A fibre-optic plug needs a part that locks the cord's aramid yarn to the plug's metal body and gives the cord's jacket something firm to be clamped on. The yarn, about 0.1 mm thick when pressed, is spread over a knurled spigot 3.3 mm across that runs 4.0 mm back from a bead (the datum), and it must hold a 50 N pull; a 1.9 mm tube inside the spigot can reach 4.1 mm behind the datum. Yarn and a 0.9 mm buffered fibre run on through the part into a jacket of 3.0 mm outside and 2.1 mm bore, which a ring will squeeze from outside without pinching the fibre, and everything must end within 10.1 mm of the datum, where the soft boot round it starts to flex.

One turned piece does both jobs: a barrel over the yarn and a tail under the jacket. It is aluminium 6061-T4, ductile enough to crimp, and is drawn as crimped.

The barrel is 4.2 mm outside with a 3.5 mm bore, which leaves 0.1 mm a side for yarn on the 3.3 mm knurl. The bore is 4.3 mm deep, so it covers the whole knurl and clears the inner tube. It ends in a drill's point that leads the yarn down to the tail.

The tail's 1.5 mm bore leaves 0.3 mm a side round the buffered fibre for the yarn. Its 2.2 mm outside fits tightly in the jacket, and the 0.35 mm wall takes the ring's squeeze in place of the fibre. The barb's 1.9 mm tip enters the 2.1 mm jacket easily, then spreads it to 2.5 mm so that it cannot slip off. The overall length is 9.7 mm, short of where the boot flexes.

The model, in CadQuery:

```python
"""Crimp sleeve. The barrel pinches the yarn on the knurl; the barbed tail goes under the jacket."""

from math import radians, tan
import cadquery as cq

KNURL_D = 3.3
YARN_T = 0.1
SLEEVE_D, SLEEVE_BORE, BARREL_L, SHOULDER_L = 4.2, KNURL_D + 2 * YARN_T, 4.7, 0.7
TAIL_D, TAIL_BORE, TAIL_L, BARB_D, BARB_TIP, BARB_L = 2.2, 1.5, 4.3, 2.5, 1.9, 1.0
BORE_L, POINT = 4.3, tan(radians(31))  # the barrel's bore ends in a drill's point
SLEEVE_L = BARREL_L + SHOULDER_L + TAIL_L


def turned(outline):
    """A round solid from its (radius, z) outline."""
    return cq.Workplane("XZ").polyline(outline).close().revolve(360, (0, 0, 0), (0, 1, 0))


outside = SLEEVE_D
bore = SLEEVE_BORE

barrel, tail, barb, cone = outside / 2, TAIL_D / 2, SLEEVE_L - BARB_L, BORE_L + (bore - TAIL_BORE) / 2 * POINT

result = turned([(bore / 2, 0), (barrel, 0), (barrel, BARREL_L), (tail, BARREL_L + SHOULDER_L), (tail, barb), (BARB_D / 2, barb),
               (BARB_TIP / 2, SLEEVE_L), (TAIL_BORE / 2, SLEEVE_L), (TAIL_BORE / 2, cone), (bore / 2, BORE_L)])
```
